A drone's two rudders are each turned from below by a post, so eight posts are needed a year. Measured up the axis from the underside of the steering lever, the lever has a 6 mm bore from 0 to 6.35 mm and clamps with an M4 set screw, a plain bush of 6 mm bore runs from 7 to 39 mm, and the rudder's foot has a 6.1 mm blind socket from 110.5 to 123 mm with a flat 2.45 mm from the axis, facing aft like the set screw. The post is bonded into this socket, which takes up the play. The air load is about 0.4 N m, a blocked rudder lets the servo apply 3.2 N m, and the post works outdoors in salt air.

The bush sets the diameter: a 5.9 mm post turns freely in its 6 mm bore. Round 6 mm bar of 7075-T6 only has to be polished down to that size, sawn to 124 mm and given two milled flats. Left bare, this alloy pits in salt air and would then wear the bush. The post is therefore anodised 10 µm thick and sealed after milling, and the set screw is greased where it breaks the film. The film adds only about 0.01 mm to the diameter, which leaves 0.09 mm of play in the bush, so the post still turns freely.

The flats lie 2.4 mm from the axis. The lower one, 8 mm long, takes the set screw. The upper one, 14 mm long, enters the rudder's socket. Both are on the same side, so the lever and the rudder line up without adjustment.

The flats are the weakest sections. Taking only the 5.35 mm circle that fits inside them, stall torque gives 16 × 3,200 / (π × 5.35³) = 106 MPa of shear, well within this alloy. Under the normal 0.4 N m the 104 mm between lever and socket twists by 0.7°, small beside the rudder's travel. A thinner post would also be loose in the bush.

CAD program (build123d, mm):

```python
"""Rudder post. z points up from its lower end, which lies 1 mm below the steering lever's underside; x points aft."""

from build123d import *

ARM_TOP = 17
KEEL_Z = -52
FIN_Z = 56
PIVOT_D = 6
TILLER_Z = KEEL_Z - ARM_TOP
POST_Z, POST_FLAT = (TILLER_Z - 1, FIN_Z - 2), 0.6
MIN = (Align.CENTER, Align.CENTER, Align.MIN)
CUT = Mode.SUBTRACT
X, Y, Z = Vector(1, 0, 0), Vector(0, 1, 0), Vector(0, 0, 1)


def facing(at, z_dir, x_dir=None):
    """A place whose z points along z_dir."""
    return Plane(at, x_dir or (Y if abs(Vector(z_dir).normalized().X) > 0.9 else X), z_dir).location


def block(x, y, z, mode=Mode.ADD):
    """A box feature between three pairs of coordinates."""
    with Locations(tuple(sum(ends) / 2 for ends in (x, y, z))):
        Box(*(abs(b - a) for a, b in (x, y, z)), mode=mode)


def peg(at, way, d, length, mode=Mode.ADD):
    """A round boss, or with CUT a hole, from a point along a direction."""
    with Locations(facing(at, way)):
        Cylinder(d / 2, length, align=MIN, mode=mode)


def about(middle, size):
    return middle - size / 2, middle + size / 2


JOURNAL_D = PIVOT_D - 0.1  # before anodising, which adds about 0.01
POST_L, POST_FLAT_L = POST_Z[1] - POST_Z[0], (8, 14)

with BuildPart() as post:
    peg((0, 0, 0), Z, JOURNAL_D, POST_L)
    for ends in ((0, POST_FLAT_L[0]), (POST_L - POST_FLAT_L[1], POST_L)):
        block((PIVOT_D / 2 - POST_FLAT, PIVOT_D), about(0, PIVOT_D), ends, CUT)

result = post.part
```
